- Load table of a linear slide; customers bolt tooling to it. Heights are from the slide's mounting face.
- Load face at z = 85, with six M6 threads: two rows 60 apart across the travel, 30 mm pitch along it.
- It sits on a steel clamp with its top at z = 79.5: a bar 79 x 24.5 along the travel, with a head 35 wide in the middle. The head is 35 long at its sides and widens at 45° to 45.5 at the bar, with 6 mm corner radii. Four M4 threads on a 26 mm square, and a 3 mm grease hole in the centre. Four M5 screw heads lie in 9 mm counterbores in its top, 6 mm along and 6.5 mm across from the centre.
- The fixed body below is 80 wide, top at z = 73.
- An M6 grease nipple, reachable from either side, must feed that centre hole.
- Two M4 threads 15 apart on each side for a switch flag.
- 30 kg, up to 100 mm off centre: 29 N m of roll.
- Travel between the end housings allows 81 mm of length. Their tops are at z = 86, 1 mm above the load face, so tooling that lies on it must keep to that length too.
- Yearly need: 1,000.

The plate is 80 x 80 x 10 in 6061-T6, with its underside at z = 75, 2 mm above the body. It drops over the clamp by a pocket of the clamp's own outline with 0.2 mm of play, so the pocket locates it across the travel. Along the travel the head's 45° flanks leave 0.4 mm each way and the 7.6 mm heads of the M4 screws only 0.2 mm in their 8 mm counterbores, so there the screws set its place as well as clamp.

The middle of the top is 1 mm lower, which leaves two 20 mm lands under the tooling. Over the pocket 4.5 mm of metal remains. About 24 N m of the roll reaches that section: 24,000 / (80 x 4.5² / 6) = 89 MPa before holes. Two 8 mm counterbores and the 2 mm groove leave 62 mm of that width, which makes it 115 MPa, well inside this alloy.

A nipple thread on each side leads by a 2.4 mm drilling to a groove in the pocket's roof, and so to the centre. The nipples stand 6 mm off the middle, because on the centre line the drilling would hit an M6 hole.

It is milled from plate, underside first, then drilled from the sides in a jig and black anodised.

The model, in FreeCAD:

```python
"""Carriage plate."""

import math

import FreeCAD as App
import Part
from FreeCAD import Vector

WIDTH = 80
THREAD_PITCH = {2: 0.4, 3: 0.5, 4: 0.7, 5: 0.8, 6: 1.0}
CLEARANCE = {3: 3.4, 4: 4.5, 5: 5.5}
SMALL_LEAD_IN = 0.3
SLOT_W = 26
CARRIAGE_L, CARRIAGE_T, CARRIAGE_Z1 = 80, 10, 85
CARRIAGE_Z0 = CARRIAGE_Z1 - CARRIAGE_T
CARRIAGE_RECESS_W, CARRIAGE_RECESS = 40, 1
LOAD_HOLES = [(x, y) for x in (-30, 0, 30) for y in (-30, 30)]  # M6, 10 deep
PLATE_SCREWS, PLATE_SINK_D, PLATE_SEAT_Z = 26, 8, 81.6
FLAG_HOLES_X, FLAG_THREAD = (-20, -5), 5.5
SIDE_HOLES_Z = CARRIAGE_Z0 + CARRIAGE_T / 2
NIPPLE_X, NIPPLE_THREAD = 6, 6.5
OILWAY_D, OILWAY_Z, OILWAY_END_Y = 2.4, 81.2, 13.5
OIL_GROOVE_W = 2
OIL_GROOVE_DEPTH = 2
CLAMP_W = SLOT_W - 1.5
CLAMP_HEAD = 35
CLAMP_Z1 = 79.5
CLAMP_R = 6
CLAMP_PLAY = 0.2
UP = Vector(0, 0, 1)


def square(side):
    return [(sx * side / 2, sy * side / 2) for sx, sy in ((1, 1), (-1, 1), (-1, -1), (1, -1))]


def pit(d, depth, point, normal=UP):
    """A round hole that goes in at the point, against the normal."""
    return Part.makeCylinder(d / 2, depth, point, normal * -1)


def led_in(d, size, point):
    return Part.makeCone(d / 2, d / 2 + size, size, point - UP * size)


def drilled_depth(d, thread):
    return thread + 2.5 * THREAD_PITCH[d]


def tapped(d, thread, point, normal):
    return [
        pit(d, thread, point, normal),
        pit(d - THREAD_PITCH[d], drilled_depth(d, thread), point, normal),
    ]


def rounded_outline(corners, z):
    """A face at height z from its corners: (x, y, corner radius)."""
    points = [Vector(x, y, z) for x, y, _ in corners]
    bends = []
    for i, (x, y, radius) in enumerate(corners):
        corner = points[i]
        back = (points[i - 1] - corner).normalize()
        ahead = (points[(i + 1) % len(points)] - corner).normalize()
        half_angle = back.getAngle(ahead) / 2
        reach = radius / math.tan(half_angle)
        middle = corner + (back + ahead).normalize() * (radius / math.sin(half_angle) - radius)
        bends.append((corner + back * reach, middle, corner + ahead * reach, radius))
    edges = []
    for i, (start, middle, end, radius) in enumerate(bends):
        last_end = bends[i - 1][2]
        if last_end.distanceToPoint(start) > 1e-6:
            edges.append(Part.LineSegment(last_end, start).toShape())
        if radius:
            edges.append(Part.Arc(start, middle, end).toShape())
    return Part.Face(Part.Wire(edges))


def clamp_outline(length, play=0):
    """The belt clamp from above, anticlockwise: (x, y, corner radius) of a bar that widens for the plate's screws."""
    bar, head = CLAMP_W / 2 + play, CLAMP_HEAD / 2 + play
    half = [(length / 2, bar, 0), (2 * head - bar, bar, CLAMP_R), (head, head, CLAMP_R)]
    half += [(-x, y, r) for x, y, r in half[::-1]]
    return half + [(-x, -y, r) for x, y, r in half]


def groove_outline():
    """The oil groove from above, anticlockwise: (x, y, corner radius) of a U with round ends."""
    r = OIL_GROOVE_W / 2
    tip, outer, inner = NIPPLE_X + r, OILWAY_END_Y + r, OILWAY_END_Y - r
    half = [(r, inner, 0), (tip, inner, r), (tip, outer, r), (-r, outer, r)]
    return half + [(x, -y, radius) for x, y, radius in half[::-1]]


plate = Part.makeBox(CARRIAGE_L, WIDTH, CARRIAGE_T, Vector(-CARRIAGE_L / 2, -WIDTH / 2, CARRIAGE_Z0))

cuts = [
    Part.makeBox(
        CARRIAGE_L, CARRIAGE_RECESS_W, CARRIAGE_RECESS,
        Vector(-CARRIAGE_L / 2, -CARRIAGE_RECESS_W / 2, CARRIAGE_Z1 - CARRIAGE_RECESS),
    ),
    rounded_outline(clamp_outline(CARRIAGE_L, CLAMP_PLAY), CLAMP_Z1).extrude(UP * -CARRIAGE_T),
]
for x, y in LOAD_HOLES:
    top = Vector(x, y, CARRIAGE_Z1)
    cuts += [pit(6, CARRIAGE_T, top), led_in(6, SMALL_LEAD_IN, top)]
for x, y in square(PLATE_SCREWS):
    top = Vector(x, y, CARRIAGE_Z1)
    cuts += [pit(CLEARANCE[4], CARRIAGE_T, top), pit(PLATE_SINK_D, CARRIAGE_Z1 - PLATE_SEAT_Z, top)]
for side in (-1, 1):
    normal = Vector(0, side, 0)
    for x in FLAG_HOLES_X:
        cuts += tapped(4, FLAG_THREAD, Vector(x, side * WIDTH / 2, SIDE_HOLES_Z), normal)
    cuts += tapped(6, NIPPLE_THREAD, Vector(NIPPLE_X, side * WIDTH / 2, SIDE_HOLES_Z), normal)
    cuts.append(pit(OILWAY_D, WIDTH / 2 - OILWAY_END_Y, Vector(NIPPLE_X, side * WIDTH / 2, OILWAY_Z), normal))
# leads the grease from either nipple to the middle
cuts.append(rounded_outline(groove_outline(), CLAMP_Z1).extrude(UP * OIL_GROOVE_DEPTH))

for tool in cuts:
    plate = plate.cut(tool)

result = plate.removeSplitter()
Part.show(result)
```
